The rollers of a digging chain need something hard to run on when the soil presses the chain toward its beam. The piece wears out and is replaced in the village.
- Seat: flat, 300 mm long, 32.2 mm from the beam's centreline, with M6 threads at 30, 150 and 270 mm from its inner end, 6.35 mm deep.
- The unloaded rollers' inner side passes 47.4 mm from the centreline at the outer end and 54 mm at the inner end. Between the nose wheel's teeth it drops to 43.7 mm at the outer end.
- Rollers are 17.9 mm in diameter. The chain's plates hang 1 mm lower than the rollers on either side, 25 mm apart.
- The chain runs at 1.5 m/s, either way, and presses with up to 1,500 N.
- Sand and soil are always present.
- Screws must stay clear of the rollers as the face wears.
- 80 a year, plus spares.

Sand between roller and track calls for hardness through the full depth, not a skin that wears off. I use 450 HB wear plate, 12.7 mm thick, which puts the running face 44.9 mm from the centreline, about 3 mm under the free chain's line at its closest, where the outer ramp ends. But the nose wheel has only eight teeth, and between them the chain drops by 54.9 x (1 - cos 22.5°) = 4.2 mm, which is still 3.7 mm at the strip's outer end. So even a taut chain's rollers would strike a square end there, by 1.2 mm. Further in, a taut chain touches only when soil pushes it in; a slack upper run rests on the strip.

The strip is 23 mm wide, so the chain's plates straddle it with about 1 mm a side. The four upright corners are cut back 5 mm, which leads the plates on from either direction. The rollers need a lead too, or they would land on square edges. So each end of the running face has a ramp 3 mm deep and 20 mm long, which stops 1.8 mm short of the countersinks. The outer ramp starts 41.9 mm from the centreline, 1.8 mm under a taut chain's rollers at their lowest. By the time a roller is over the ramp's top, about half a pitch further in, the nose wheel has lifted the chain again.

Laser cutting gives the outline, the ramps are milled with a carbide cutter, and the three 6.6 mm holes are drilled and countersunk in a jig. The countersinks go deep enough to sink the screw heads 1.5 mm, which is the wear allowed before a roller would strike them. They are 16.4 mm wide at the face and leave 3.3 mm of track on each side.

The part in CadQuery (millimetres):

```python
"""Wear strip. A hard bar, screwed on, with the screws' heads below its face"""

import math
import cadquery as cq

BLOCK = 12.7
CLEAR = {3: 3.2, 4: 4.5, 5: 5.5, 6: 6.6, 8: 9, 10: 11, 12: 13.5, 20: 20.3}
DIG_PITCH = 42.01
DIG_LINKS = 36
DIG_TEETH = 10
NOSE_TEETH = 8
STRIP_FROM = 205
STRIP_SHORT = 62
STRIP_W, STRIP_SCREWS, STRIP_SINK, STRIP_HEAD = 23, (30, 150, 270), 1.5, 13.4  # the chain's rollers run on the wear strips, its plates beside them
RAMP_L, RAMP_H = 20, 3  # at each end of the running face, short of the countersinks


def sin(angle):
    return math.sin(math.radians(angle))


def cos(angle):
    return math.cos(math.radians(angle))


def chain_span(pitch, n1, n2, links):
    """The distance between two chain wheels for a whole number of links."""
    r1, r2 = (pitch / 2 / sin(180 / n) for n in (n1, n2))
    span = links * pitch / 3
    for _ in range(20):
        a = math.asin((r1 - r2) / span) / math.pi
        span = (links - n1 * (0.5 + a) - n2 * (0.5 - a)) * pitch / 2 / cos(180 * a)
    return span


BOOM_L = chain_span(DIG_PITCH, DIG_TEETH, NOSE_TEETH, DIG_LINKS)
STRIP_L = round(BOOM_L - STRIP_SHORT - STRIP_FROM)

strip = (
    cq.Workplane("XY")
    .box(STRIP_L, STRIP_W, BLOCK, centered=(False, True, False))
    .edges("|Z")
    .chamfer(5)  # it leads the chain's plates in
)
ramps = (
    cq.Workplane("XZ")
    .polyline([(0, 0), (STRIP_L, 0), (STRIP_L, BLOCK - RAMP_H), (STRIP_L - RAMP_L, BLOCK), (RAMP_L, BLOCK), (0, BLOCK - RAMP_H)])
    .close()
    .extrude(STRIP_W, both=True)
)
strip = strip.intersect(ramps)  # the ramps lead its rollers on
strip = (
    strip.faces(">Z")
    .workplane(origin=(0, 0, BLOCK))
    .pushPoints([(x, 0) for x in STRIP_SCREWS])
    .cskHole(CLEAR[6], STRIP_HEAD + 2 * STRIP_SINK, 90)
)

result = strip
```
